Design the 200 mm wide member of a set of clamping fingers that stand side by side on a folder's beam and hold sheet up to 4 mm thick while it is folded by up to 135°; at five a machine we need 300 a year. Measured from the nose edge, which lies on the sheet 3 to 11.2 mm behind the bend line as the sheet's thickness needs, up the beam's 45° slope and square to it into the beam, the beam offers a flat seat 50 mm deep from 240 to 415 mm up, a 20 mm high shoulder at 415, a front face 24 mm deep from 435 mm up, and a lengthwise T-slot for M20 nuts at 312, along which the finger must slide. Return flanges of boxes, up to 30 mm wide and 20 to 120 mm above the sheet, must fit inside each side edge, and a short workpiece can push this one nose up with an estimated 125 kN.

A sheet folded by 135° leans back at 45°, so the front is flat at 45° for 335 mm up from a nose of 1 mm radius. The finger is 199.5 mm wide, which leaves 0.5 mm to its neighbour.

For the return flanges, the sides are cut in above a full-width foot to a neck about 76 mm wide. The neck is weakest at its 22 mm thick ankle, where bending alone gives 125 kN × 42 mm / (76 × 22² / 6) = 860 MPa. That calls for 42CrMo4, milled, hardened to about 45 HRC and ground; it then yields above 1,100 MPa. Above the ankle the finger thickens to 60 mm, as the lever grows.

The top end bears on the shoulder, which takes the thrust up the slope. Two M20 screws, 80 mm apart, sit 101 mm from the heel about which the finger tips. Each is pulled with 125 × 320 / 101 / 2 = 198 kN, and class 12.9 screws bear 238 kN.

CAD program (FreeCAD, mm):

```python
"""Wide finger. A clamping finger: its nose lies on the x axis, y (s in the comments) runs up the slope and z (n) into the beam."""

import math
import FreeCAD as App
import Part
from FreeCAD import Vector


def sin(degrees):
    return math.sin(math.radians(degrees))


def spaced(count, pitch, middle=0):
    return [middle + (k - (count - 1) / 2) * pitch for k in range(count)]


ENDS = (-1, 1)
CLEAR = {3: 3.4, 4: 4.5, 5: 5.5, 6: 6.6, 8: 9, 10: 11, 12: 13.5, 16: 17.5, 20: 22}  # ISO 273 medium
SINK = {6: (11, 6.5), 8: (15, 8.5), 10: (18, 10.5), 12: (20, 13), 20: (33, 21)}  # counterbores for ISO 4762: diameter, depth
SLOPE_N = (24, 54)
SLOPE_S = (435, 604)
SEAT_BAR_S = (240, SLOPE_S[0])
FINGER_SEAT = (415, 50)  # machined after welding: up to s, where a shoulder lines the fingers up and takes their thrust, and down to n
T_SLOT_S = 312
FINGERS = {  # width, and how far the neck stands off centre; narrow ones have none. Together they make up every box from 230, in steps of 10
    "Wide finger": (200, 0), "Middle finger": (180, 0), "Right finger": (160, 20), "Left finger": (160, -20),
    "Narrow finger 80": (80, None), "Narrow finger 70": (70, None), "Narrow finger 50": (50, None)}
FINGER_GAP = 0.5
FINGER_NECK, FINGER_TOE, FINGER_NECK_R = 70, (20, 36), 20  # the foot flares from the neck to the whole width, and reaches under a box's return flange: its length at the tips and at the neck
FINGER_LEAN, FINGER_FLARE = 30, (230, 275)  # each flank leans out so far up to the first s, and meets the tail's side at the second
FINGER_LAND, FINGER_NOSE_R, FINGER_ANKLE, FINGER_ANKLE_T = 12, 1, (35, 57), 22
FINGER_KNEE, FINGER_T, FINGER_STEP, FINGER_FILLET = 145, 60, SEAT_BAR_S[0] - 8, 5  # it is thickest from the knee to the step under the seat bar
FINGER_TAPER, FINGER_HEEL = (335, SLOPE_N[0]), 2  # the tail runs out flush with the beam's front; its heel is bevelled to clear the seat's corner
FINGER_SCREW, FINGER_SCREW_PITCH = (20, 65), 80  # far from the heel, so a pair is pulled with only 3 times the force on the nose; a short part puts up to 125 kN on one finger
Z = Vector(0, 0, 1)


def prism(points, way):
    """The closed polygon through the points, extruded along way."""
    return Part.Face(Part.makePolygon(points + points[:1])).extrude(way)


def edges_at(shape, middle):
    """The edges whose middle lies at a point."""
    return [e for e in shape.Edges if e.CenterOfMass.distanceToPoint(middle) < 0.001]


def drill(points, way, d, depth):
    """Cylinders that start at the points and run along way."""
    return [Part.makeCylinder(d / 2, depth, p, way) for p in points]


def counterbore(points, way, screw, depth):
    return drill(points, way, CLEAR[screw], depth) + drill(points, way, *SINK[screw])


FINGER_FOOT = ((FINGER_KNEE, FINGER_T), (FINGER_ANKLE[1], FINGER_ANKLE_T), (FINGER_ANKLE[0], FINGER_ANKLE_T), (FINGER_LAND * sin(45), FINGER_LAND * sin(45)))  # s, n: from the knee to the land


def finger_screws(kind):
    return spaced(1 if FINGERS[kind][1] is None else 2, FINGER_SCREW_PITCH)


def finger_plan(kind):
    """Flared foot, neck and tail."""
    width, shift = FINGERS[kind]
    width -= FINGER_GAP
    plan = Part.makeBox(width, FINGER_SEAT[0], FINGER_T, Vector(-width / 2, 0, 0))
    if shift is not None:
        for e in ENDS:
            edge, neck = e * width / 2, shift + e * FINGER_NECK / 2
            flank = [(neck, FINGER_TOE[1])]
            if abs(edge - neck) > FINGER_LEAN:
                flank.append((neck + e * FINGER_LEAN, FINGER_FLARE[0]))
            outline = [(edge, FINGER_TOE[0]), *flank, (edge, FINGER_FLARE[1])]
            cutter = prism([Vector(x, y, 0) for x, y in outline], Z * FINGER_T)
            corners = [c for x, y in flank for c in edges_at(cutter, Vector(x, y, FINGER_T / 2))]
            plan = plan.cut(cutter.makeFillet(FINGER_NECK_R, corners))
    return plan


kind = "Wide finger"

tail, seat = FINGER_SEAT
width = FINGERS[kind][0]
profile = [(0, 0), (FINGER_TAPER[0], 0), (tail, FINGER_TAPER[1]), (tail, seat - FINGER_HEEL), (tail - FINGER_HEEL, seat),
           (FINGER_STEP, seat), (FINGER_STEP, FINGER_T), *FINGER_FOOT]
finger = prism([Vector(-width / 2, s, n) for s, n in profile], Vector(width, 0, 0))
finger = finger.makeFillet(FINGER_NOSE_R, edges_at(finger, Vector(0, 0, 0)))
finger = finger.makeFillet(FINGER_FILLET, edges_at(finger, Vector(0, FINGER_STEP, seat)))
finger = finger.common(finger_plan(kind))
finger = finger.cut(counterbore([Vector(u, T_SLOT_S, 0) for u in finger_screws(kind)], Z, FINGER_SCREW[0], seat))

result = finger.removeSplitter()
Part.show(result)
```
